On each side of an aluminium block, a hold-down frame for sample plates swings through 90° on a pivot that must never work loose, though the block shakes at 3600 rpm. Outward from the block's side face, the pivot meets a reamed hole of 4.00 mm, 6.5 mm deep, then a nylon spacer 3 mm thick with a 4.3 mm bore, then the frame's ear, 1.5 mm thick with a 4.1 mm eye, which must turn freely; a fixed wall stands 11 mm from the block. Opening the frame loads each pivot with up to 10 N at the ear, 4 mm out from the block, and the parts are wiped with 70% ethanol. With two in each instrument, 400 are needed a year.

One diameter does both jobs here: it grips in the block and turns in the ear. The shank measures 4.03 mm, so it presses into the 4.00 mm hole with 0.03 mm of interference and keeps 0.07 mm of play in the 4.1 mm eye. No thread is left that shaking could undo.

It is turned from stainless 303 bar, which cuts well and bears ethanol. Shank and head are cut in one chucking, so they run true.

The shank is 10.5 mm long. With 5.5 mm pressed into the block, 1 mm stays free at the hole's end, and 5 mm stands out for the 3 mm spacer and the 1.5 mm ear. The last 0.5 mm keeps the ear from being clamped.

A head 6 mm across and 1.5 mm thick holds the ear on and ends 4.5 mm short of the fixed wall. A 0.3 mm chamfer leads the pin into its hole. Bending is slight: 10 N × 4 mm / 6.4 mm³ = 6 MPa.

The part in CadQuery (millimetres):

```python
"""Frame pin. Z = 0 is the head's underside, 5 mm out from the block's side face; +Z points away from the block."""

import cadquery as cq

PIN_PRESS = 0.03
FRAME_PIN = (4, 10.5)

d, length = FRAME_PIN
r, head = (d + PIN_PRESS) / 2, d / 2 + 1

result = (
    cq.Workplane("XZ")
    .polyline([
        (0, 1.5),
        (head - 0.3, 1.5),
        (head, 1.2),
        (head, 0),
        (r, 0),
        (r, 0.3 - length),
        (r - 0.3, -length),
        (0, -length),
    ])
    .close()
    .revolve(360, (0, 0, 0), (0, 1, 0))
)
```
